- The floor of a carriage that hangs round a beam. It carries a slider that runs in a slot in the beam's underside.
- Datum: beam's middle x = 0 (positive toward the mould's copper), carriage's middle y = 0, beam's underside z = 0.
- Two side plates hold it. Their rear faces are at x = −22, they run from y = 21 to 54 on each side, and end at z = −27. M4 screws come through at y = ±27 and ±45, z = −22, and reach 10.4 mm beyond that face.
- The slider stands on it at z = −17, with M4 threads at x = 0, y = ±10.
- Stop blocks hang from the beam down to z = −14, and it must pass below them.
- The guide's feet begin at x = 20.
- Load: 450 N toward the copper, at z = +2.
- Quantity: 15 a year.

Top and bottom faces follow from the slider's seat at −17 and the side plates' ends at −27, so the plate is 10 mm thick. Its top passes 3 mm below the stop blocks.

It runs from x = −22 to 12, which keeps 8 mm from the feet, and is 108 long to end flush with the side plates.

The slider's push acts 24 mm above the plate's middle and tries to tip it off its edge screws. 450 N × 24 / 5 mm is 2.2 kN, or 540 N for each of four, plus 113 N of straight pull. M4 takes that easily. The edge threads are 12 mm deep and sit in the middle of the thickness.

Two counterbored holes from below hold the slider with the heads sunk. The material is 6061 plate, milled in three set-ups, the third for the edge threads.

The part in FreeCAD (millimetres):

```python
"""Bottom plate. Its underside is z = 0 here, which is z = -27 from the beam's underside."""

import math
import FreeCAD as App
import Part
from FreeCAD import Vector

UP = Vector(0, 0, 1)
TO_COPPER = Vector(1, 0, 0)
SIDES = (-1, 1)  # near, far
PITCH = {2.5: 0.45, 3: 0.5, 4: 0.7, 5: 0.8, 6: 1, 8: 1.25}
CLEARANCE = {3: 3.4, 4: 4.5, 5: 5.5, 6: 6.6, 8: 9}
COUNTERBORE = {4: (7.5, 4.4), 5: (9.5, 5.4)}  # across, deep
DRILL_POINT = 118
PILOT_PAST = 2.5  # pitches of drilled hole under a blind thread
CARRIAGE_HALF, CARRIAGE_T, CARRIAGE_FRONT = 54, 10, -22
BOTTOM_PLATE_BACK = 12
SIDE_SCREWS_Y = (27, 45)  # from the carriage's middle, on each side
SLIDER_SCREWS_Y = (-10, 10)
EDGE_TAPS = [Vector(CARRIAGE_FRONT, s * y, CARRIAGE_T / 2) for s in SIDES for y in SIDE_SCREWS_Y]


def drill_point(d):
    return d / 2 / math.tan(math.radians(DRILL_POINT / 2))


def counterbored_hole(size, depth, way, place):
    across, deep = COUNTERBORE[size]
    hole = Part.makeCylinder(CLEARANCE[size] / 2, depth, place, way)
    return hole.fuse(Part.makeCylinder(across / 2, deep, place, way))


def blind_tap(size, depth, way, place):
    d = round(size - PITCH[size], 1)
    deep = depth + PILOT_PAST * PITCH[size]
    thread = Part.makeCylinder(size / 2, depth, place, way)
    drilled = Part.makeCylinder(d / 2, deep, place, way)
    point = Part.makeCone(d / 2, 0, drill_point(d), place + way * deep, way)
    return thread.multiFuse([drilled, point])


plate = Part.makeBox(
    BOTTOM_PLATE_BACK - CARRIAGE_FRONT,
    2 * CARRIAGE_HALF,
    CARRIAGE_T,
    Vector(CARRIAGE_FRONT, -CARRIAGE_HALF, 0),
)
for y in SLIDER_SCREWS_Y:
    plate = plate.cut(counterbored_hole(4, CARRIAGE_T, UP, Vector(0, y, 0)))
for place in EDGE_TAPS:
    plate = plate.cut(blind_tap(4, 12, TO_COPPER, place))

result = plate.removeSplitter()
Part.show(result)
```
